Job: screen the rear, top and bottom of a two-ended RJ45 coupler, and earth it to its steel frame. Depths count from the coupler's front, heights from its lower side.

- Plastic body: 14.5 mm wide, from 0.2 to 16.2 high, ending just inside 32 deep.
- Rear opening: 11.9 wide from 5.4 to 12.2, 6.3 up to 13.7, 4.06 up to 15. Touch the plug's sheath, 11.68 wide, at both sides, 8.8 up.
- A front shield, 14.9 wide outside, covers the sides to 25.8 deep. Its windows, 2.8 high at heights 3 and 13.4, run from 18 to 24.25 deep; lock into them. At each side it has a spring, 2 wide at height 3, that presses outward at 12.9 deep; give it metal to press on, as the front shield gets its earth there.
- A latch foot, 5 wide and centred 3.1 to one side, passes through the bottom from 2.5 to 8 deep.
- The coupler enters its frame front first through windows 15.2 wide, the last ending 11 deep.
- Press with about 5 N on a steel land at height 16.6, from 8.8 to 11 deep.
- 576,000 a year.

Several springs and a thin wall point to 0.2 mm phosphor bronze, nickel plated, from a fast progressive die.

The face folds into a top and a bottom that run forward almost to the front, where their edges turn in at 45 degrees and lead the coupler into its frame. Side laps 5.4 high cover the front shield's edges. With them the part is 15.4 wide, too wide for the frame's windows, so they start at 11.5 deep. Their front edges slant to lead them over the front shield.

Four tongues in the laps lean inward and end at 24.1, so they drop into the front shield's windows and catch with about 0.1 of play.

The earth spring is a bow 8 wide. It rises at 5 degrees for 7 mm and comes back down onto the body, so it is supported at both ends. Its crest stands 0.6 high at 10.2 deep, and the land presses it down by 0.4.

Short side folds at the rear carry the fingers for the plug.

The part in CadQuery (millimetres):

```python
"""Rear shield. Covers the rear, top and bottom, and earths the coupler on the flange."""

import math

import cadquery as cq

BODY_W, BODY_H, BODY_L = 14.9, 16.4, 32
JACK_W, JACK_H, FLOOR_Z = 11.9, 6.8, 5.4
STEP_W, STEP_Z, KEY_W, KEY_Z = 6.3, 13.7, 4.06, 15
LATCH_X = 3.1
LATCH_W = 5
WELD_Y = 2.5
ROOT_Y = 8
FOIL, FOIL_R, SLIT, RELIEF, FOIL_PLAY = 0.2, 0.4, 0.4, 0.1, 0.05
LIP_BEND_Y, LIP_TURN, LIP_L = 1, 45, 0.5  # turned-in edges lead the coupler into the frame
EARTH_W, EARTH_Y, EARTH = 8, 3, (RELIEF, 5, 7, -10, 7)  # a bow that stands on the housing and presses on the flange with about 5 N
LAP_FRONT, LAP_REAR, LAP_H, LAP_SLANT = 11.5, 31, 5.4, 1.5  # the rear shield laps the front one along its four edges
SKIRT_L, SKIRT_Z = 6, 4.4  # side folds of the rear face
LOCK_W = 2
LOCK_Y = 18
LOCK_Z = 3
LOCK = (RELIEF, 4.5, 6)
FINGER_W, FINGER_Z = 2.5, 8.8  # they press on the plug's sheath 5 behind its nose, with about 1.5 N
FINGER = (0.3, 83, 2.8, 25, 0.6)  # flats and bends from the root, at the side fold
FOIL_FOLD = FOIL + FOIL_R
CEILING_Z = FLOOR_Z + JACK_H
CHEEK = BODY_W / 2 - FOIL_FOLD  # half the flat of a shield's face
KEYWAY = ((JACK_W, CEILING_Z), (STEP_W, STEP_Z), (KEY_W, KEY_Z))
LAP_W = BODY_W + 2 * (FOIL + FOIL_PLAY)


def bent(workplane, start, heading, thickness, radius, steps):
    """Section of a bent strip; steps are the flats and bends of its middle line, in turn."""
    middle = [(start[0], start[1], math.radians(heading))]

    def advance(length, turn=0.0):
        x, y, angle = middle[-1]
        course = angle + turn / 2
        middle.append((x + length * math.cos(course), y + length * math.sin(course), angle + turn))

    advance(steps[0])
    for turn, flat in zip(steps[1::2], steps[2::2]):
        half = math.radians(turn) / 2
        chord = 2 * (radius + thickness / 2) * math.sin(abs(half) / 2)
        advance(chord, half)  # to the middle of the bend
        advance(chord, half)
        advance(flat)

    t = thickness / 2
    left = [(x - t * math.sin(a), y + t * math.cos(a)) for x, y, a in middle]
    right = [(x + t * math.sin(a), y - t * math.cos(a)) for x, y, a in reversed(middle)]
    section = workplane.moveTo(*right[-1])
    for side in (left, right):
        section = section.lineTo(*side[0]).lineTo(*side[1])
        for i in range(2, len(side), 3):
            section = section.threePointArc(side[i], side[i + 1]).lineTo(*side[i + 2])
    return section.close()


def channel(workplane, width, depth, thickness, radius):
    """Section of a U, by its outside sizes; its back lies on the x axis and its legs point to -y."""
    fold = thickness + radius
    steps = (depth - fold, 90, width - 2 * fold, 90, depth - fold)
    return bent(workplane, ((width - thickness) / 2, -depth), 90, thickness, radius, steps)


def add_springs(body, roots, width, steps):
    """Tongues of a shield, in their windows. Each starts along its root's x and bends toward its y."""
    tongue = bent(cq.Workplane("XY", origin=(0, 0, -width / 2)), (0, 0), 0, FOIL, FOIL_R, steps).extrude(width).val()
    window = (
        cq.Workplane("XY")
        .box(tongue.BoundingBox().xmax + SLIT, 2 * FOIL, width + 2 * SLIT, centered=(False, True, True))
        .val()
    )
    for place in roots:
        body = body.cut(window.moved(place)).union(cq.Workplane(obj=tongue.moved(place)))
    return body


def root(origin, along, rise):
    normal = cq.Vector(*along).cross(cq.Vector(*rise))
    return cq.Location(cq.Plane(origin, along, normal))


wall = BODY_L - FOIL_FOLD - LIP_BEND_Y
half_w = LAP_W / 2 - FOIL_FOLD

# face, top and bottom
shield = bent(
    cq.Workplane("YZ", origin=(-half_w, 0, 0)),
    (BODY_L - FOIL / 2, BODY_H / 2),
    90,
    FOIL,
    FOIL_R,
    (BODY_H / 2 - FOIL_FOLD, 90, wall, LIP_TURN, LIP_L),
).extrude(2 * half_w)

# laps
laps = channel(cq.Workplane("XZ", origin=(0, LAP_REAR, BODY_H)), LAP_W, LAP_H, FOIL, FOIL_R).extrude(LAP_REAR - LAP_FRONT)

# their slanting edges lead them over the front shield
slant = (
    cq.Workplane("YZ", origin=(-LAP_W, 0, 0))
    .polyline([(LAP_FRONT, BODY_H - FOIL_FOLD), (LAP_FRONT, BODY_H - LAP_H), (LAP_FRONT + LAP_SLANT, BODY_H - LAP_H)])
    .close()
    .extrude(2 * LAP_W)
)
shield = shield.union(laps).cut(slant)
shield = shield.mirror("XY", (0, 0, BODY_H / 2), union=True)

# room for the side folds
corners = (
    cq.Workplane("XZ", origin=(0, BODY_L, BODY_H / 2))
    .pushPoints([(-BODY_W / 2, 0), (BODY_W / 2, 0)])
    .rect(2 * FOIL_FOLD, BODY_H)
    .extrude(BODY_L - LAP_REAR)
)
skirt = channel(cq.Workplane("XY", origin=(0, BODY_L, SKIRT_Z)), BODY_W, SKIRT_L, FOIL, FOIL_R).extrude(
    BODY_H - FOIL_FOLD - SKIRT_Z
)
shield = shield.cut(corners).union(skirt)

# window that locates the latch's foot
shield = shield.cut(
    cq.Workplane("XY", origin=(LATCH_X, WELD_Y - FOIL_PLAY, 0)).box(
        LATCH_W + 2 * FOIL_PLAY, ROOT_Y - WELD_Y + 2 * FOIL_PLAY, FOIL, centered=(True, False, False)
    )
)

# RJ45 opening, with a finger at each side for the plug's sheath
for width, top in KEYWAY:
    shield = shield.cut(
        cq.Workplane("XY", origin=(0, BODY_L - FOIL, FLOOR_Z - FOIL_PLAY)).box(
            width + 2 * FOIL_PLAY, FOIL, top - FLOOR_Z + 2 * FOIL_PLAY, centered=(True, False, False)
        )
    )
fingers = [root((side * CHEEK, BODY_L - FOIL / 2, FINGER_Z), (-side, 0, 0), (0, -1, 0)) for side in (-1, 1)]
shield = add_springs(shield, fingers, FINGER_W, FINGER)

locks = [
    root((side * (LAP_W - FOIL) / 2, LOCK_Y, z), (0, 1, 0), (-side, 0, 0))
    for side in (-1, 1)
    for z in (LOCK_Z, BODY_H - LOCK_Z)
]
shield = add_springs(shield, locks, LOCK_W, LOCK)  # they spring through the front shield onto the housing
shield = add_springs(shield, [root((0, EARTH_Y, BODY_H - FOIL / 2), (0, 1, 0), (0, 0, 1))], EARTH_W, EARTH)

result = shield
```
